Eight battery cells lie flat in a column, squeezed from above, and need a stop across their fronts for any cell that creeps forward when the cabinet is tipped: 53 N, at worst halfway up. From the column's middle, the cells sit 76.4 mm apart, each with a 27 × 28 mm vent that must stay free and live links from 41.5 mm to either side; the frame offers M4 threads at ±18 mm across and ±321.85 mm in height, whose distance varies a little from weld to weld. The stop also carries a sensing board, 54 mm wide and 10 mm in front of the frame, on six M3 standoffs: 12 mm right at −305.6, 0 and 305.6 mm, 12 mm left at −152.8, 152.8 and 305.6 mm. The cabinet has two columns and 2,000 are sold a year, so 4,000 are wanted.

The rail spans 643.7 mm between its screws, so one cell halfway up bends it with 53 × 643.7 / 4 = 8.5 N·m. At a vent window a flat 1.5 mm strip would have 13.5 mm³ left and see about 630 MPa. Two flanges, 11 mm high overall, raise this to about 95 mm³ and 90 MPa.

The flanges point away from the cells, which leaves a flat face toward them. They stand 61 mm apart inside, so the 54 mm board sits between them with 3.5 mm on each side. The rail is 64 mm wide and stays 9.5 mm from the live links.

Eight windows of 28 × 30 mm lie over the vents. Their corner radius is 1 mm, which leaves at least 0.5 mm free all round; a 5 mm radius would cover each corner of a vent by 1 mm. The sensing board and the liner on the rail's flat face have windows of the same size, and their designers are asked for the same 1 mm corners. The screw slots, 4.5 × 7 mm, run lengthwise and take up the frame's tolerance. Six 4.2 mm holes receive clinch standoffs. The rail is DC01 sheet, laser cut, folded and powder coated.

CAD program (build123d, mm):

```python
"""Rail, laid flat: x runs across, y up the column from its middle, and z away from the cells."""

from build123d import *

SHEET = 1.5
CLEAR = {3: 3.4, 4: 4.5, 6: 6.6, 8: 9}  # clearance hole by thread
STANDOFF = {3: 4.2, 4: 7.1}  # clinch standoff: hole
SLOT = {4: 7, 6: 9.6, 8: 13}  # length of a slot that takes up the frame's tolerance, by thread
CASTOR_H = 70
FLOOR_Z = CASTOR_H + SHEET
STIFFENER = (370, 60, 6)
CELL_T = 71.7
ROWS = 8
LINER = 0.5
PAD_FITTED = 2.1
PITCH = CELL_T + LINER + 2 * PAD_FITTED
DECK_H = 24
DECK_Z = FLOOR_Z + STIFFENER[2] + DECK_H
STACK_H = ROWS * PITCH + LINER
STACK_Z, STACK_TOP = DECK_Z + STACK_H / 2, DECK_Z + STACK_H
RAIL_W, RAIL_H, RAIL_SCREW_X, RAIL_SCREW_Z, VENT_WINDOW = 64, 11, 18, 16, (28, 30)
RAIL_SCREWS = [(x, z - STACK_Z) for x in (-RAIL_SCREW_X, RAIL_SCREW_X) for z in (DECK_Z - RAIL_SCREW_Z, STACK_TOP + RAIL_SCREW_Z)]
TAP_Y = [(node - ROWS / 2) * PITCH for node in range(ROWS + 1)]  # heights midway between the vents, and as far beyond the end ones
SENSE_HOLES = [(12 * side, TAP_Y[node]) for node, side in ((0, 1), (2, -1), (4, 1), (6, -1), (8, 1), (8, -1))]


def folded(points, t, r=None):
    """Section of a folded sheet: the metal lies left of the line through the points; r is the inside radius."""
    corners = [Vector(p) for p in points]
    with BuildSketch() as section:
        with BuildLine():
            Polyline(corners)
            offset(amount=t, side=Side.LEFT, kind=Kind.INTERSECTION)
        make_face()
        for a, b, c in zip(corners, corners[1:], corners[2:]):
            outside = (b - a).cross(c - b).Z > 0
            near, far = section.vertices().sort_by_distance(b)[:2]
            for vertex, more in ((near, outside), (far, not outside)):
                fillet(section.vertices().sort_by_distance(vertex)[0], (r or t) + t * more)
    return section.sketch


def channel(width, height, t):
    return folded([(-width / 2, height), (-width / 2, 0), (width / 2, 0), (width / 2, height)], t)


def vent_windows():
    with BuildSketch() as windows, GridLocations(0, PITCH, 1, ROWS):
        RectangleRounded(*VENT_WINDOW, 1)  # a radius over 2.5 would cover the vents' corners
    return windows.sketch


with BuildPart() as rail:
    with BuildSketch(Plane.XZ):
        add(channel(RAIL_W, RAIL_H, SHEET))
    extrude(amount=STACK_H / 2 + RAIL_SCREW_Z + 7, both=True)
    with BuildSketch():
        add(vent_windows())
        with Locations(RAIL_SCREWS):
            SlotOverall(SLOT[4], CLEAR[4], rotation=90)
        with Locations(SENSE_HOLES):
            Circle(STANDOFF[3] / 2)
    extrude(amount=SHEET, mode=Mode.SUBTRACT)

result = rail.part
```
